Inside a pipe crawler's sealed hull, this part hangs a drive gearmotor from a cage and holds one bearing of its bevel pinion; 300 are needed a year. Measured from the gearhead's face and axis, the gearhead has a 25 mm pilot, 2 mm high, and four M4 threads on a 35 mm circle at 45 degrees, and the 15 x 24 x 5 bearing lies 5 to 10 mm in front and takes 450 N. The cage's underside is 25 mm above the axis, with two 4.5 mm holes 5 mm in front of the face and 20.5 mm either side of the hull's centre plane, which runs 3 mm beside the axis; on that plane a rib 21 mm wide hangs 3 mm down, and steps lower 10 mm in front of the face. The hull leaves 25 mm either side of the centre plane and 26 mm below the axis, and the gearhead reacts with 10 N m at its peak.

The part has to line up motor, pinion bearing and cage, so I mill it as one 10 mm aluminium plate with both round seats on one axis. A 25 mm recess, 2.5 deep, takes the pilot. From the other face a 24 mm seat, 5 deep, takes the bearing against a 1 mm shoulder round a 22 mm bore. At 450 N the seat sees 450 / (24 × 5) = 3.8 MPa, which aluminium bears easily.

The motor's screw heads sink 4.5 mm, leaving 5.5 mm under them. In the top edge a notch 21.04 wide and 3.1 deep slides over the cage's rib and sets the plate sideways; the rib's step sets it lengthwise. Two M4 threads, 7.2 deep and 41 mm apart, hold it up. The 10 N m pulls on one of them with about 10 / 0.041 = 244 N. The bearing's 450 N can pull down at the same time, 3 mm off centre toward that thread, and adds 450 × 23.5 / 41 = 258 N. An M4 screw bears these 502 N easily. At 49 mm wide and 21 below the axis, the plate clears the hull.

The part in CadQuery (millimetres):

```python
"""Motor flange. From the gearhead's face, with y up from its axis; x = 0 is the hull's centre plane, and the axis is at x = -3. It is screwed to its motor on the bench"""

import math
import cadquery as cq

SIDES = (-1, 1)  # left, right
PITCH = {2: 0.4, 2.5: 0.45, 3: 0.5, 4: 0.7, 5: 0.8, 6: 1, 8: 1.25}
TAP_DRILL = {2: 1.6, 2.5: 2.05, 3: 2.5, 4: 3.3, 5: 4.2, 6: 5, 8: 6.8}
CLEAR = {2: 2.4, 2.5: 2.9, 3: 3.4, 4: 4.5, 5: 5.5, 8: 9}
LEAD_IN = 0.4
PLAY = 0.1  # between the cage's rib and the notch's floor
SLIP = 0.02  # off what locates and is put together by hand
LEDGE_Z = 25
PINION_BEARING = (15, 24, 5)
MOTOR_Y = 3
MOTOR_PILOT = 25
MOTOR_SCREWS = [(17.5 * math.cos(math.radians(a)), 17.5 * math.sin(math.radians(a))) for a in range(45, 360, 90)]
MOUNT_T, MOUNT_HALF, MOUNT_SCREW_Y, MOUNT_SCREW_SEAT = 10, 24.5, 20.5, 5.5
CAGE_WEB_Y = 10.5
CAGE_KEY_Z = 22


def tap(d, depth):
    """A tapped hole's cutter, with its mouth at the origin and its tip toward -Y."""
    core, end = TAP_DRILL[d], depth + 2 * PITCH[d]
    tip = end + core / 2 * math.tan(math.radians(20))
    return (
        cq.Workplane("XY")
        .polyline([(0, 0), (d / 2, 0), (d / 2, -depth), (core / 2, -depth), (core / 2, -end), (0, -tip)])
        .close()
        .revolve(360, (0, 0), (0, 1))
    )


notch, notch_floor = CAGE_WEB_Y + SLIP, CAGE_KEY_Z - PLAY
flange = (
    cq.Workplane("XY")
    .polyline([
        (-MOUNT_HALF, -21),
        (MOUNT_HALF, -21),
        (MOUNT_HALF, LEDGE_Z),
        (notch, LEDGE_Z),
        (notch, notch_floor),
        (-notch, notch_floor),
        (-notch, LEDGE_Z),
        (-MOUNT_HALF, LEDGE_Z),
    ])
    .close()
    .extrude(MOUNT_T)
)

# bearing seat, motor pilot and the bore between them
flange = (
    flange.faces(">Z").workplane(origin=(-MOTOR_Y, 0, MOUNT_T))
    .cboreHole(PINION_BEARING[1] - 2, PINION_BEARING[1], PINION_BEARING[2])
    .faces("<Z").workplane(origin=(-MOTOR_Y, 0, 0))
    .hole(MOTOR_PILOT, 2.5)
)
flange = flange.faces(">Z").edges("%CIRCLE").chamfer(LEAD_IN)
flange = flange.faces("<Z").edges("%CIRCLE").chamfer(LEAD_IN)

# motor screws
flange = (
    flange.faces(">Z").workplane(origin=(-MOTOR_Y, 0, MOUNT_T))
    .pushPoints(MOTOR_SCREWS)
    .cboreHole(CLEAR[4], 7.5, MOUNT_T - MOUNT_SCREW_SEAT)
)

# mount screws
for s in SIDES:
    flange = flange.cut(tap(4, 7.2).translate((s * MOUNT_SCREW_Y, LEDGE_Z, MOUNT_T / 2)))

result = flange
```
